Ahead of its lift, a warehouse robot has a battery, a scanner duct and a charging socket. One upright member on each side of the battery supports them. Distances are ahead of the robot's middle, heights from the ground.

- Rear end: against a cross member at 343 mm and under a shelf at 173.3 mm, which ends at 463 mm.
- Floor plate below: top at 36.35 mm.
- A lift skirt 467 mm ahead comes down to 175 mm.
- Scan duct: underside at 129.1 mm, from 676 mm forward.
- Socket plate: between the two members, 734 to 740 mm ahead.
- Main fuse on the outer face: centre 600 mm ahead, 179 mm high, two M4 screws 66 mm apart.
- Cables up to 8 mm cross at 719 mm, 94 high, and at 400 mm, 138 high.
- A Ø24 lifting post stands against the outer face at 659 mm. With the robot hung from two posts it pulls up with 1.7 kN.

Needed: 100 a year.

The neighbours ask for a long upright plate with a stepped top edge. Laser cutting gives that outline at no extra work, in 4.76 mm S355 that is welded to the floor, cross member and shelf.

The top edge follows what lies above: 173.3 mm under the shelf, 167.3 mm past the skirt, and 129.1 mm under the duct. Between 555 and 670 mm an ear rises to 196 mm and carries the fuse on two M4 threads.

Two rounded windows, 24 × 44 mm, pass the cables. The rear one is the weak section. The post's pull acts 259 mm ahead of it: 1.7 kN × 259 mm = 440 N m. On the 7,700 mm³ left there, that is about 57 MPa, without counting the floor plate.

Two 40 mm tabs set the rail in the floor for welding.

CAD program (CadQuery, mm):

```python
"""Nose rail. Runs from the front shelf past the battery, and under the scan slot to the socket: with the robot hung from two posts, it bears about 57 MPa.
It lies flat here: x = 0 is the robot's middle, the front is -x, and y is the height above the ground."""

import cadquery as cq

CLEARANCE = 30
GAUGE_14 = 1.9
PLATE_5 = 4.76
PLATE_6 = 6.35
PLATE_13 = 12.7
TAB = 4
FLOOR_TOP = CLEARANCE + PLATE_6
SLOT_Z0 = 131

SOCKET_Z = 94
DUCT_Z = SLOT_Z0 - GAUGE_14
TAB_L = 40
NOSE_END = -750
NOSE_TOP = DUCT_Z
NOSE_TABS = (-690, -400)
NOSE_EYES = [(-719, SOCKET_Z), (-400, 138)]
NOSE_EYE = (24, 44, 8)
NOSE_EAR, FUSE_AT = (-670, -555, 196), (-600, 179)  # the ear's two ends and its top; it carries the main fuse
SKIRT_ROOM = 6
SHELF_TOP = 186
SHELF_NOSE = (463, 150)
SHELF_Z = SHELF_TOP - PLATE_13
CROSS_OUTER = 338
FOOT_L = 14
FUSE = (52, 30, 24)

UNDER_SKIRT = SHELF_Z - SKIRT_ROOM
FUSE_THREADS = [(FUSE_AT[0] + side * (FUSE[0] + FOOT_L) / 2, FUSE_AT[1]) for side in (-1, 1)]

root, step, (ear_front, ear_rear, ear_top) = -CROSS_OUTER - PLATE_5, -SHELF_NOSE[0], NOSE_EAR
eye_length, eye_width, eye_radius = NOSE_EYE

eyes = (
    cq.Workplane("XY")
    .pushPoints(NOSE_EYES)
    .rect(eye_length, eye_width)
    .extrude(PLATE_5)
    .edges("|Z")
    .fillet(eye_radius)
)

plate = (
    cq.Workplane("XY")
    .polyline([(NOSE_END, FLOOR_TOP), (root, FLOOR_TOP), (root, SHELF_Z), (step, SHELF_Z), (step, UNDER_SKIRT), (ear_rear, UNDER_SKIRT),
               (ear_rear, ear_top), (ear_front, ear_top), (ear_front, NOSE_TOP), (NOSE_END, NOSE_TOP)])
    .close()
    .extrude(PLATE_5)
    .pushPoints([(x, FLOOR_TOP) for x in NOSE_TABS])
    .rect(TAB_L, 2 * TAB)
    .extrude(PLATE_5)
    .cut(eyes)
    .pushPoints(FUSE_THREADS)
    .circle(4 / 2)
    .cutThruAll()
)

result = plate
```
